This part forms the foot of a lifting arm's upper column, a 215.9 mm pipe, and reaches backward to hold the lift cylinder. From the column's axis: the flange below takes eight M12 on a 275 mm circle, the first at 22.5°, and eight more screw heads with 24 mm washers stand up from it on a 136 mm circle; a 19 mm thick upright lug, 105 mm high at the pipe and down to 32 mm at 235 mm back, runs on to 364 mm and holds the cylinder's pin at 338 mm; a brake block is welded on underneath, and the two M8 screws that hold its caliper pass down through both at 230 mm back, 20 mm to each side. The cylinder pulls up with as much as 11.3 kN, the joint carries 5.6 kN m, and 60 are made yearly.

The plate is flange and bracket in one: a 310 mm round end on the bolt circle, with tangents running back to a tail 260 mm wide and 395 mm from the axis. Cut in one piece, it needs no joint between the two jobs.

The 190 mm opening leaves 15 mm around the washers that stand inside it.

At the pipe's face the cylinder's pull gives 11.3 × 0.23 = 2.6 kN m. A 12.7 mm plate alone would see about 325 MPa there, beyond S235. With the lug welded along its middle it works as the flange of a T, and the stress falls below 40 MPa; where the lug has dropped to 32 mm, it is about 115 MPa. So I keep the plate thin and let the lug carry the bending.

The two 9 mm brake holes lie on either side of the lug, which leaves 4 mm between it and the screw heads. That is too little for the lug's weld: a fillet of 4 mm throat is 5.7 mm wide and would reach 1.7 mm under the heads. So I leave the weld out from 215 to 245 mm back, on both sides of the lug, and the heads sit flat, 8.5 mm from the weld's ends. Behind the gap 119 mm of weld remains on each side, 950 mm² of throat in all; the lug's share of the bending there, about 34 kN, shears it at 36 MPa. The model below shows only the plate, so a comment at the brake holes gives the gap. The plate is laser-cut, and its bolted faces stay bare.

The part in build123d (millimetres):

```python
"""Shelf."""

from math import acos, atan2, cos, degrees, hypot, radians, sin
from build123d import *

T13 = 12.7
CLEAR = {4: 4.5, 5: 5.5, 6: 6.6, 8: 9, 10: 11, 12: 13.5}
FLANGE_D = 310
FLANGE_PILOT = 190
FLANGE_BOLT_R = 137.5
SHELF_T, SHELF_L, SHELF_W = T13, 395, 260
COLUMN_DISC_R = 195
CALIPER_HOLES = [(35, 20), (35, -20)]
PZ = (0, 0, 1)


def polar(r, angles):
    return [(r * cos(radians(a)), r * sin(radians(a))) for a in angles]


def circle_of(r, count, start=0):
    return polar(r, [start + 360 * k / count for k in range(count)])


FLANGE_BOLTS = circle_of(FLANGE_BOLT_R, 8, 22.5)

touch = 180 - degrees(atan2(SHELF_W / 2, SHELF_L) + acos(FLANGE_D / 2 / hypot(SHELF_L, SHELF_W / 2)))
left, right = polar(FLANGE_D / 2, (touch, -touch))
with BuildPart() as shelf:
    with BuildSketch() as outline:
        with BuildLine():
            Polyline(left, (-SHELF_L, SHELF_W / 2), (-SHELF_L, -SHELF_W / 2), right)
            ThreePointArc(right, (FLANGE_D / 2, 0), left)
        make_face()
        fillet(outline.vertices().group_by(Axis.X)[0], 12)
        Circle(FLANGE_PILOT / 2, mode=Mode.SUBTRACT)
    extrude(amount=SHELF_T, dir=PZ)
    with Locations(*FLANGE_BOLTS):
        Hole(CLEAR[12] / 2)
    with Locations(*[(-COLUMN_DISC_R - x, y) for x, y in CALIPER_HOLES]):  # no weld on the lug from 215 to 245 back, where these screws' heads sit
        Hole(CLEAR[8] / 2)

result = shelf.part
```
